- Fixed upper panel that closes the right end of a compressor cabinet, above a lift-off door.
- Datum: middle of the panel's lower edge, on the outer face; x to the machine's front, y up, z inward.
- Posts leave an opening 435 wide. Their flanges lie 25 behind the outer face, with 5.5 holes for 4.8 tapping screws at x ±203.5, y 25 and 95, driven from inside.
- Roof edge at y 176; door top at y -5.
- Two door latches at x ±125 swing 19 wide cams up to y 12. They must catch on something whose back is at z 25.
- A 16 mm air pipe leaves at x 139, y 143, with a union nut 30 across flats. It stays fitted when the panel is taken off, outward and then down, with the door away.
- Indoor workshop, some oil mist. 400 a year.

The panel has to fill the opening, give the latches a catch and come off round a fitted pipe. At 400 a year I laser-cut and fold it from 1.2 mm DC01 and powder coat it, with no press tool.

It is 431 x 174 mm, which leaves 2 mm to each post and to the roof. The sides fold back 25 mm to meet the post flanges, then 22 mm inward; those lips take the screws in 3.7 mm pilot holes. The lower edge folds back 25 mm too, with an 18 mm lip. The cams reach 12 mm up, so they land fully on it. The top edge needs no lip and folds only 20 mm.

The pipe passes through a 44 mm slot with a round bottom. The nut measures 34.6 mm over its corners, so about 4.7 mm stays free each side. The slot is open at the top, so the panel drops clear of the pipe.

The part in build123d (millimetres):

```python
"""Right panel."""

import math
from build123d import *

UP = (0, 0, 1)
BOTH = (-1, 1)
HOME = Location()
CUT = Mode.SUBTRACT
SHEET_PILOT = 3.7
CAB_W = 595
EAVES_Z = 1385
POST_SIDE = 80
PANEL_T = 1.2
PANEL_DEPTH = 25
PANEL_GAP = 2
PANEL_SCREW_IN = 14
SIDE_W = CAB_W - 2 * (POST_SIDE + PANEL_GAP)
SIDE_SEAM_Z = 1210
SIDE_SCREW_Z = (1235, 1305)
NOTCH_Y, NOTCH_W = -139, 44
COOLER_Z = 1353


def rounded_path(points, radii, closed=False):
    """Lines from point to point, with an arc at each corner that has a radius."""
    points, corners = [Vector(p) for p in points], []
    for k, (p, radius) in enumerate(zip(points, radii)):
        if not radius:
            corners.append((p, None, p))
            continue
        back, on = (points[k - 1] - p).normalized(), (points[(k + 1) % len(points)] - p).normalized()
        half = math.acos(back.dot(on)) / 2
        leg = radius / math.tan(half)
        corners.append((p + back * leg, p + (back + on).normalized() * (radius / math.sin(half) - radius), p + on * leg))
    edges = []
    for k, (start, middle, end) in enumerate(corners):
        if middle is not None:
            edges.append(Edge.make_three_point_arc(start, middle, end))
        following = corners[(k + 1) % len(corners)][0]
        if (closed or k < len(corners) - 1) and (following - end).length > 1e-6:
            edges.append(Edge.make_line(end, following))
    return edges


def outline(points):
    """A closed outline in XY from (x, y) or (x, y, corner radius)."""
    return Wire(rounded_path([p[:2] for p in points], [p[2] if len(p) > 2 else 0 for p in points], closed=True))


def oblong(x, y, width, height, radius=0):
    return outline([(x + a * width / 2, y + b * height / 2, radius) for a, b in ((-1, -1), (1, -1), (1, 1), (-1, 1))])


def prism(wires, z0, z1, mode=Mode.ADD, place=HOME, pierced=()):
    """Extrudes one outline, or each of several, from z0 to z1."""
    add([place * Pos(0, 0, z0) * Solid.extrude(Face(w, list(pierced)), (0, 0, z1 - z0)) for w in (wires if isinstance(wires, list) else [wires])], mode=mode)


def bosses(d, starts, direction, length, mode=Mode.ADD):
    add([Solid.make_cylinder(d / 2, length, Plane(Vector(p), z_dir=direction)) for p in starts], mode=mode)


def round_bar(d, z0, z1, centres=((0, 0),), mode=Mode.ADD):
    bosses(d, [(x, y, min(z0, z1)) for x, y in centres], UP, abs(z1 - z0), mode)


def holes(d, z0, z1, centres=((0, 0),)):
    round_bar(d, z0, z1, centres, CUT)


def bent_section(points, t, r=None):
    """The section of a folded sheet: the points run along one face, the metal lies to their left, r is the inside radius."""
    r, points = r or t, [Vector(p) for p in points]
    normals = [Vector(UP).cross((b - a).normalized()) for a, b in zip(points, points[1:])]
    far = [p + (a + b) * (t / (1 + a.dot(b))) for p, a, b in zip(points, normals[:1] + normals, normals + normals[-1:])]
    lefts = [a.cross(b).Z > 0 for a, b in zip(normals, normals[1:])]
    near_side = rounded_path(points, [0, *(r + t if left else r for left in lefts), 0])
    far_side = rounded_path(far, [0, *(r if left else r + t for left in lefts), 0])
    return Wire([*near_side, Edge.make_line(points[-1], far[-1]), *far_side[::-1], Edge.make_line(far[0], points[0])])


def tray(length, width, t, walls, pierced=(), place=HOME):
    """A folded sheet, length x width outside, its face on z = 0, inside radius t, corners relieved.
    walls: {side: (height, lip)} for "+x", "+y", "-x", "-y"; a lip folds inward, a negative one outward."""
    bend = 2 * t
    sides = ("+x", "+y", "-x", "-y")
    reach = dict(zip(sides, (length / 2, width / 2) * 2))
    flat = {s: reach[s] - bend * (s in walls) for s in sides}
    plate = outline([(-flat["-x"], -flat["-y"]), (flat["+x"], -flat["-y"]), (flat["+x"], flat["+y"]), (-flat["-x"], flat["+y"])])
    solids = [Solid.extrude(Face(plate, list(pierced)), (0, 0, t))]
    for side, (height, lip) in walls.items():
        k, u = sides.index(side), reach[side]
        beside = sides[k - 1], sides[(k + 1) % 4]
        line = [(u - bend, 0), (u, 0), (u, height - t * (lip < 0))] + [(u - lip, height - t * (lip < 0))] * bool(lip)
        wall = Solid.extrude(Plane.XZ.offset(flat[beside[0]]) * Face(bent_section(line, t)), (0, flat[beside[0]] + flat[beside[1]], 0))
        for sign, other in zip(BOTH, beside):
            if other in walls:  # the wall runs on to close the corner
                wall += Solid.make_box(t, t - 0.2, height - bend * (1 + bool(lip)), Plane((u - t, sign * flat[other] - (t - 0.2) * (sign < 0), bend)))
                if side[1] == "y" and lip > 0 and walls[other][1] > 0:  # its lip stops short of the punch that folds the next wall
                    notch = height + 40
                    wall -= Solid.make_box(lip + 1, notch, bend, Plane((u - lip, sign * reach[other] - notch * (sign > 0), height - bend)))
        solids.append(Rot(0, 0, 90 * k) * wall)
    add([place * s for s in solids])


def upper_panel(width, seam_z, screw_zs, pierced=()):
    """A fixed panel with its lower edge on y = 0; the latches catch behind its lower lip."""
    height = EAVES_Z - 1 - seam_z
    walls = {"+x": (PANEL_DEPTH, 22), "-x": (PANEL_DEPTH, 22), "-y": (PANEL_DEPTH, 18), "+y": (PANEL_DEPTH - 5, 0)}
    tray(width, height, PANEL_T, walls, [Pos(0, -height / 2) * w for w in pierced], Pos(0, height / 2))
    holes(SHEET_PILOT, PANEL_DEPTH - PANEL_T, PANEL_DEPTH, [(s * (width / 2 + PANEL_GAP - PANEL_SCREW_IN), z - seam_z) for s in BOTH for z in screw_zs])


x, low = -NOTCH_Y, COOLER_Z - SIDE_SEAM_Z - NOTCH_W / 2
with BuildPart() as panel:
    upper_panel(SIDE_W, SIDE_SEAM_Z, SIDE_SCREW_Z)
    prism(oblong(x, low + 60, NOTCH_W, 120, NOTCH_W / 2), 0, PANEL_DEPTH, CUT)  # the delivery pipe passes here

result = panel.part
```
